Each cutting blade of the mower must swing freely on its disc, and owners replace blades from below with a hex key. Design the pivot that holds one.

Datum: the blade's lower face, z upward. The blade is 0.6 mm thick with a 5.3 mm hole. The disc's boss begins at z = 1.2 and holds an M4 threaded insert 6 mm long, in a hole 8.7 mm deep. At 2,800 rpm the blade pulls outward with 20 N, and a stone can knock it with 500 N. Below the blade, keep within 5 mm so that grass passes. It lives in wet grass and sap. Three per mower makes 120,000 a year, plus spares.

A blade that is clamped can't swing, so the screw needs a shoulder that stops on the insert before the head clamps the blade. The shoulder is 5 mm wide and 1.2 mm long. It leaves the 0.6 mm blade 0.6 mm of end play, and 0.3 mm in its hole.

Stainless 304 stands the wet, and at 120,000 a year it is cold-headed, which also hardens it. The thread is rolled. It can't run right up to the shoulder, so a relief of 2.9 mm diameter lies between them. That is the weakest section, and the thread grips only from z = 2.6. A 500 N knock at the blade's middle, z = 0.3, is up to 2.3 mm away and gives 1,150 N mm / 2.4 mm³ = 480 MPa. Cold-worked 304 yields at about 450 MPa, so a loose screw would bend. Drawn tight with 1,250 N, the shoulder stays square on the insert, and the relief bends only over its own 1.4 mm: 500 N x 0.7 mm / 2.4 mm³ = 150 MPa, and 1,250 N / 6.6 mm² = 190 MPa from the pull. Together that is 340 MPa, which holds.

The head is 9 mm wide, to hold the blade round its 5.3 mm hole, and 3 mm high, within the room below. Its hex socket is 3 mm wide and 2 mm deep. The M4 thread runs from z = 2.6 to 8 and engages 4.6 mm of the insert. Knocks could work a plain thread loose and throw the blade, so this one has a nylon locking patch, fused on after rolling. It lies from z = 3 to 6.5, all within the insert, and leaves two turns bare at the tip, so that the screw starts by hand. Tightening by 1 N m beyond the patch's drag gives the 1,250 N. The patch wears, so new blades come with new screws.

The model, in build123d:

```python
"""Blade screw."""

from functools import cache
from build123d import *

CUT_Z = 60


def turned(profile, at=(0, 0)):
    """A solid of revolution about an upright axis, from (radius, height) corners."""
    return Solid.revolve(Face(Wire.make_polygon([(at[0] + r, at[1], z) for r, z in profile])), 360, Axis((*at[:2], 0), (0, 0, 1)))


PIVOT_Z = CUT_Z + 1.2
THREAD_START = 2.6  # above a relief DIN 76
# The thread has a nylon locking patch from z = 3 to 6.5, which is not drawn
BLADE_SCREW = [(0, -3), (4, -3), (4.5, -2.5), (4.5, 0), (2.5, 0), (2.5, PIVOT_Z - CUT_Z), (1.45, PIVOT_Z - CUT_Z), (1.45, THREAD_START), (2, THREAD_START), (2, 7.6), (1.6, 8), (0, 8)]
BLADE_SOCKET = (3, 2)


@cache
def make_blade_screw():
    with BuildPart() as screw:
        add(turned(BLADE_SCREW))
        with BuildSketch(Plane.XY.offset(BLADE_SCREW[0][1])):
            RegularPolygon(BLADE_SOCKET[0] / 2, 6, major_radius=False)
        extrude(amount=BLADE_SOCKET[1], mode=Mode.SUBTRACT)
    return screw.part


result = make_blade_screw()
```
